Two of these clamp an action camera into its holder, and staff turn them by hand each time the camera is changed. Measured from the back of the holder's plate, each passes a 2.7 mm hole in 3 mm of aluminium and then, 0.5 mm further on, enters an M2.5 thread 7 mm deep in an aluminium bar. A sensor cover 6.5 mm high stands on the same plate, with its side 13.7 mm from the screw's axis, and fingers must get past it. The camera may take a knock of 20 N, shared by both screws, outdoors in damp and cold. With two on each aircraft, 6,000 are used a year.

Fingers decide the length. Beside the cover there is too little room for a fingertip, so a shoulder 4 mm across and 12 mm long lifts the head 5.5 mm clear of the cover's top. The head is 6 mm across and 4 mm high. Damp fingers would slip on a smooth one: a pinch of 40 N at a friction of 0.2 gives only 40 × 0.2 × 0.006 = 0.05 N m, half the torque reckoned with below. So a straight knurl of 36 ridges, 0.2 mm high and about 0.5 mm apart, runs between its chamfers. It is 6 mm across when finished, and is rolled before the screw is parted off.

The thread is 8 mm long. The plate and the gap take 3.5 mm, which leaves 4.5 mm in the bar, or 1.8 diameters. A relief of 1.9 mm diameter lets the thread run out before the shoulder, and lies inside the plate.

Finger torque on so small a head is at most about 0.1 N m. That pulls with 0.1 / (0.2 × 0.0025) = 200 N, or 70 MPa in the relief. The twist adds at most 16 × 100 / (π × 1.9³) = 74 MPa of shear. Together they come to √(70² + 3 × 74²), or about 147 MPa, and half-hard C360 yields at about 310 MPa. The 10 N share of a knock hardly counts.

Brass C360 cuts freely and is kind to the aluminium thread. The screw is turned, knurled, threaded and parted from bar in one set-up, then nickel-plated against damp hands. Last, the 4 mm of thread at its tip gets a dry locking patch of nylon, so that the rotors' shaking does not undo it and drop the camera. The patch must be light enough for fingers to turn, and it wears with each change of camera: a screw that turns freely in the bar is replaced.

CAD program (CadQuery, mm):

```python
"""Thumb screw."""

import cadquery as cq

THUMB = (2.5, 8, 4, 12, 6, 4)  # thread and its length, shoulder and its length, head and its height
THUMB_RELIEF = (1.9, 1.4)
THUMB_KNURL = (36, 0.2)  # ridges round the head, and their height


def thumb_profile():
    thread, length, shoulder, stand, head, height = THUMB
    top, (neck, wide) = stand + height, THUMB_RELIEF
    return [(0, -length), (thread / 2 - 0.3, -length), (thread / 2, 0.3 - length), (thread / 2, -wide), (neck / 2, -wide), (neck / 2, 0),
            (shoulder / 2, 0), (shoulder / 2, stand), (head / 2 - 0.4, stand), (head / 2, stand + 0.4), (head / 2, top - 0.4), (head / 2 - 0.4, top), (0, top)]


screw = cq.Workplane("XZ").polyline(thumb_profile()).close().revolve(360, (0, 0, 0), (0, 1, 0))

# straight knurl: 90 degree grooves that run out in the head's chamfers
ridges, deep = THUMB_KNURL
groove = (
    cq.Workplane("XY")
    .polyline([(-deep, 0), (0.05, -deep - 0.05), (0.05, deep + 0.05)])
    .close()
    .extrude(THUMB[5])
)
grooves = (
    cq.Workplane("XY", origin=(0, 0, THUMB[3]))
    .polarArray(THUMB[4] / 2, 0, 360, ridges)
    .eachpoint(lambda loc: groove.val().moved(loc))
)

result = screw.cut(grooves)
```
